A navigation lamp closes the outer end of each arm of a drone and needs a cover that glows amber.
- Arm: round tube, 45 mm outside with a 2 mm wall, its edge chamfered 0.8 mm. Only the last 8 mm of it are free. A slot 20 mm wide runs along its top and out at the end, with the lamp's body under it.
- Lamp: flush with the tube's end, with a middle that stands out 8 mm and is 20 mm across at its foot.
- The cover stays on through vibration and needs no access later.
- It must survive sun, rain, detergent and knocks in transport.
- It may reach 25 mm beyond the tube and be 60 mm across.
- 800 a year.

I mould it in amber polycarbonate, which is tough enough for knocks and carries the colour in the material. It is one cup that draws straight off its core. The grade must be UV-stabilised, as plain polycarbonate yellows and turns brittle in the sun. Alkaline detergents craze it: before the series is moulded, bonded covers must stand a soak in the detergent that is used, or the cover is moulded in impact-modified acrylic instead.

A skirt 7.5 mm deep slides over the tube and is bonded there. Its bore tapers from 45.5 to 45.2 mm, which gives both draft and a gap for adhesive. A step at the end of the skirt meets the tube's end and sets the depth. Under the skirt the tube's slot must be filled with adhesive down to the lamp, or rain runs through it into the cover. Beyond it the room is 11 mm deep, 3 mm more than the lamp needs.

Outside, ten flat facets narrow from 27 to 18 mm radius. The wall is 2.5 mm at the tip and 2.9 mm at the flats of the skirt, and thicker at the corners between the facets. A shallow ring, 0.7 mm deep, is sunk into the tip.

The part in CadQuery (millimetres):

```python
"""Lamp lens. z points outward along the arm from the skirt's open edge; the tube's end lies at z = 7.5."""

import cadquery as cq

ARM_D = 45
LENS_FACETS, LENS_R, LENS_TIP_R, LENS_SKIRT, LENS_H, LENS_WALL = 10, 27, 18, 7.5, 21, 2.5
LENS_RING, LENS_RING_DEPTH = (20, 8), 0.7


def turned(*points):
    """A solid of revolution about z from the corners (diameter, z) of its section."""
    return (
        cq.Workplane("XZ")
        .polyline([(d / 2, z) for d, z in points])
        .close()
        .revolve(360, (0, 0, 0), (0, 1, 0))
    )


def lens_form():
    return (
        cq.Workplane("XY")
        .polygon(LENS_FACETS, 2 * LENS_R)
        .workplane(offset=LENS_SKIRT)
        .polygon(LENS_FACETS, 2 * (LENS_R - 0.2))
        .workplane(offset=LENS_H - LENS_SKIRT)
        .polygon(LENS_FACETS, 2 * LENS_TIP_R)
        .loft(ruled=True)
    )


def lens_room():
    return turned(
        (0, 0),
        (ARM_D + 0.5, 0),
        (ARM_D + 0.2, LENS_SKIRT),
        (ARM_D - 2, LENS_SKIRT),
        (2 * LENS_TIP_R - 4, LENS_H - LENS_WALL),
        (0, LENS_H - LENS_WALL),
    )


(outer, inner), floor = LENS_RING, LENS_H - LENS_RING_DEPTH
ring = turned((inner, LENS_H), (inner + 2, floor), (outer - 2, floor), (outer, LENS_H))  # a sunk ring on the tip

result = lens_form().cut(lens_room()).cut(ring)
```
